- Keeps hands and thrown grass off the top of a mower's right drive wheel.
- Datum: the floor under the drive axle. x is positive to the mower's left, y toward the tail, z up, in mm.
- Tyre: radius 127 at mid-width and 125.5 at both edges, about an axis at y 0, z 127; it fills x −222 to −273. The rim beside it reaches in to x −219.6, at radius 115.
- Tail moulding: the only support. Its flat deck is at z 222 and 3 thick, with 4.6 holes at (−130, 84), (−180, 82) and (−160, 20), open from below, for 4.2 × 13 thread-forming screws.
- Stay inside x −280 and below z 280.
- Load: its own weight, and hands or branches that brush past.
- Full sun and rain; the part is in plain view.
- 60,000 a year.

The only support is a deck inboard of the wheel and 32 mm below the tyre's top. So the fender is a foot on the deck, a leg that leans outward, and an arch over the tyre. ASA suits a visible part in the sun. Injection moulding makes all three in one piece, hollow from below, with walls about 2.4 mm thick.

The arch spans x −212 to −273 and y −74 to 110. Its underside clears the turning tyre by about 7 mm at the closest point. The top is crowned both ways, and its edges turn down, which stiffens the thin skin.

The leg is 102 mm long, because the arch hangs from it on one side and runs 76 mm forward of it unsupported. It is open toward the wheel, so no wall comes near the rim.

The foot is 12 mm high and hides three bosses. Screws enter them from under the deck, so none show on top. The long inside corners have a radius of 1.2 mm, half the wall.

CAD program (FreeCAD, mm):

```python
"""Right fender."""

import math

import FreeCAD as App
import Part
from FreeCAD import Vector


def rect(x0, x1, y0, y1):
    return [(x0, y0), (x1, y0), (x1, y1), (x0, y1)]


PILOT = 3.5
BOSS = 8.4
TAIL_DECK = 222
FENDER_X, FENDER_Y, FENDER_TOP = (212, 273), (-74, 110), 272
FENDER_FOOT, FENDER_SCREWS = 234, [(130, 84), (180, 82), (160, 20)]


def slope(degrees):
    return math.tan(math.radians(degrees))


def outline(points, radius=0, grow=0, z=0):
    """A polygon with rounded corners, grown outward."""
    p = [Vector(x, y, z) for x, y in points]
    hand = math.copysign(1, sum(a.x * b.y - a.y * b.x for a, b in zip(p, p[1:] + p[:1])))
    corners = []
    for before, at, after in zip(p[-1:] + p[:-1], p, p[1:] + p[:1]):
        a, b = (at - before).normalize(), (after - at).normalize()
        na, nb = (Vector(v.y, -v.x, 0) * hand for v in (a, b))
        at = at + (na + nb) * (grow / (1 + a.dot(b)))
        turn = math.atan2(a.cross(b).z, a.dot(b)) * hand
        r = radius and max(radius + math.copysign(1, turn) * grow, 0.4)
        leg = r * math.tan(abs(turn) / 2)
        middle = at + (b - a).normalize() * (r * (1 / math.cos(turn / 2) - 1))
        corners.append((at - a * leg, middle, at + b * leg))
    edges = []
    for (start, middle, end), following in zip(corners, corners[1:] + corners[:1]):
        if radius:
            edges.append(Part.Arc(start, middle, end).toShape())
        edges.append(Part.LineSegment(end, following[0]).toShape())
    return Part.Wire(edges)


def prism(points, radius, z0, z1, draft=0, grow=0):
    """The outline at z0, narrowing by the draft toward z1."""
    ends = [(z0, grow), (z1, grow - abs(z1 - z0) * slope(draft))]
    return Part.makeLoft([outline(points, radius, g, z) for z, g in ends], True, True)


def post(d, z0, z1, x, y, draft):
    """A round boss or hole, d across at z0, narrowing by the draft toward z1."""
    return Part.makeCone(d / 2, d / 2 - (z1 - z0) * slope(draft), z1 - z0, Vector(x, y, z0))


def pilot(z0, z1, x, y):
    """The cored hole of a thread-forming screw that enters at z0."""
    return post(PILOT, z0, z1, x, y, 0.6)


def dome(top, x, y, across, along, xs, ys, floor=50):
    """All that lies under a crowned face with its highest point at x, y, top and these two radii."""
    us = [(xs[0], (xs[0] - x) ** 2), (sum(xs) / 2, (xs[0] - x) * (xs[1] - x)), (xs[1], (xs[1] - x) ** 2)]
    vs = [(ys[0], (ys[0] - y) ** 2), (sum(ys) / 2, (ys[0] - y) * (ys[1] - y)), (ys[1], (ys[1] - y) ** 2)]
    poles = [[Vector(u, v, top - uu / (2 * across) - vv / (2 * along)) for v, vv in vs] for u, uu in us]
    surface = Part.BSplineSurface()
    surface.buildFromPolesMultsKnots(poles, [3, 3], [3, 3], [0, 1], [0, 1], False, False, 2, 2)
    return surface.toShape().extrude(Vector(0, 0, floor - top - 150))


def lying(edges, height):
    """Those of the edges that lie level at this height."""
    return [e for e in edges
            if all(abs(p.z - height) < 0.01 for p in [e.CenterOfMass] + [v.Point for v in e.Vertexes])]


def under_fender():
    return dome(260, 240, 17, 5000, 1250, (190, 340), (-140, 180), 180)


def fender_form(inset):
    """Left fender: an arch over the tyre, a leg beside it and a foot on the tail's deck. The hollow's corners are rounded by half the wall."""
    top = dome(FENDER_TOP - inset, 222, 25, 200, 750, (170, 300), (-100, 140))
    arch = prism(rect(*FENDER_X, *FENDER_Y), 7, TAIL_DECK - 5, 280, 8, 5.6 - inset).common(top)
    # the leg's upper outer side slopes in toward the arch
    chop = prism([(190, 236), (214, 276), (214, 290), (190, 290)], 0, 10, -120, 0, inset)
    chop = chop.rotated(Vector(0, 0, 0), Vector(1, 0, 0), 90)
    leg = prism(rect(197, 222, 2, 104), 4, TAIL_DECK - 5, 280, 2, -inset).cut(chop).common(top)
    foot = prism([(112, 2), (206, 2), (206, 104), (112, 119)], 6, TAIL_DECK - 5, FENDER_FOOT - inset, 15, 2 - inset)
    if inset:
        arch, foot = (part.makeFillet(inset / 2, max(part.Faces, key=lambda f: f.CenterOfMass.z).Edges)
                      for part in (arch, foot))
    else:
        arch = arch.cut(under_fender())
    form = arch.fuse([leg, foot]).removeSplitter()
    if not inset:
        # where the leg stands on the foot
        form = form.makeFillet(1.2, [e for e in lying(form.Edges, FENDER_FOOT) if e.CenterOfMass.x > 197])
    return form


def make_left_fender():
    bosses = [post(BOSS, TAIL_DECK, FENDER_FOOT, x, y, -0.6) for x, y in FENDER_SCREWS]
    fender = fender_form(0).cut(fender_form(2.4).cut(bosses))
    # the leg's wall goes on down to the deck
    fender = fender.fuse(prism(rect(198, 200, 3, 103.5), 0, FENDER_FOOT - 1, TAIL_DECK, 0.6))
    fender = fender.cut(Part.makeBox(200, 230, TAIL_DECK - 200, Vector(100, -100, 200))).removeSplitter()
    # the roots of the bosses and of the leg's wall under the foot
    roots = [e for e in lying(fender.Edges, FENDER_FOOT - 2.4)
             if e.Length > 25 and (len(e.Vertexes) == 1 or e.CenterOfMass.x > 195)]
    # the hollow's edge between the leg's slope and the crown
    roots += [e for e in fender.Edges
              if e.Length > 25 and abs(e.CenterOfMass.x - 212.2) < 0.7 and abs(e.CenterOfMass.z - 268.4) < 1]
    fender = fender.makeFillet(1.2, roots)
    return fender.cut([pilot(TAIL_DECK, FENDER_FOOT - 1.3, x, y) for x, y in FENDER_SCREWS])


result = make_left_fender().mirror(Vector(0, 0, 0), Vector(1, 0, 0))
Part.show(result)
```
